A 2.8 kg servo motor drives a robot's shoulder joint by a toothed belt, and has to be mounted on the shoulder casting so that the belt's centre distance can be set 1.5 mm either way. From the motor's axis and front face, the belt runs off at 20.5° from x; the motor has an 80 mm square flange, a 70 mm pilot and four screw holes for M6 on a 90 mm circle at 45°, and lies across the casting, whose seats are level with the motor's face and have M5 threads at (54, −30), (54, 6) and (−22, 51). The belt carries 3.2 N m at peak on a pulley of 25.5 mm pitch radius, a reducer flange of 142 mm diameter stands in the same plane 137.4 mm away along the belt, the space is closed and dry, and 1,000 sets are built a year.

The belt's working pull is only 3.2 / 0.0255 = 125 N, so the plate's job is to locate the motor squarely and let it slide.

A flat plate does both, because the motor's face and the casting's seats are level. I laser-cut it from 6 mm S235 and zinc it. Six millimetres gives the motor's M6 screws a thread one diameter deep; they come from behind the motor's flange, so no nuts stand beside the pulley.

The 70.2 mm bore centres the motor on its pilot. The three slots are 5.5 mm wide and allow 1.5 mm each way. They lie at 20.5°, along the belt, so that sliding the motor changes the tension without turning it out of line.

The outline is a taut band 8 mm outside the outermost screw and slot centres. That leaves 5 mm of steel beside the M6 threads, and the plate clears the reducer's flange at the end of its travel.

CAD program (CadQuery, mm):

```python
"""Shoulder motor plate."""

import math
import cadquery as cq

CLEARANCE = {3: 3.4, 4: 4.5, 5: 5.5, 6: 6.6, 8: 9, 12: 13.5}
SLOT_TRAVEL = 1.5
PLATE_EDGE = {6: 8, 5: 6.5}

# the motor
pilot = 70
pcd = 90
screw = 6
plate_thickness = 6  # thickness of what it is screwed to

lean = -20.5  # of the belt, from the plane's x
ears = [(54, -30), (54, 6), (-22, 51)]  # slots of the motor plate
ear_screw = screw - 1


def polar(r, angle, u=0, v=0):
    return u + r * math.cos(math.radians(angle)), v + r * math.sin(math.radians(angle))


def ring(pcd, count, start=0):
    return [polar(pcd / 2, start + 360 * k / count) for k in range(count)]


motor_screws = ring(pcd, 4, 45)
slots = [[polar(way * SLOT_TRAVEL, -lean, u, v) for way in (-1, 1)] for u, v in ears]

# the outermost screws and slot ends, counter-clockwise
corners = [
    motor_screws[2],
    motor_screws[3],
    slots[0][0],
    slots[0][1],
    slots[1][1],
    motor_screws[0],
    slots[2][1],
    slots[2][0],
    motor_screws[1],
]

plate = (
    cq.Workplane("XY")
    .polyline(corners)
    .close()
    .offset2D(PLATE_EDGE[screw], "arc")
    .extrude(plate_thickness)
    .faces(">Z")
    .workplane(origin=(0, 0, 0))
    .hole(pilot + 0.2)
    .pushPoints(motor_screws)
    .hole(screw)
    .pushPoints(ears)
    .slot2D(2 * SLOT_TRAVEL + CLEARANCE[ear_screw], CLEARANCE[ear_screw], -lean)
    .cutThruAll()
)

result = plate
```
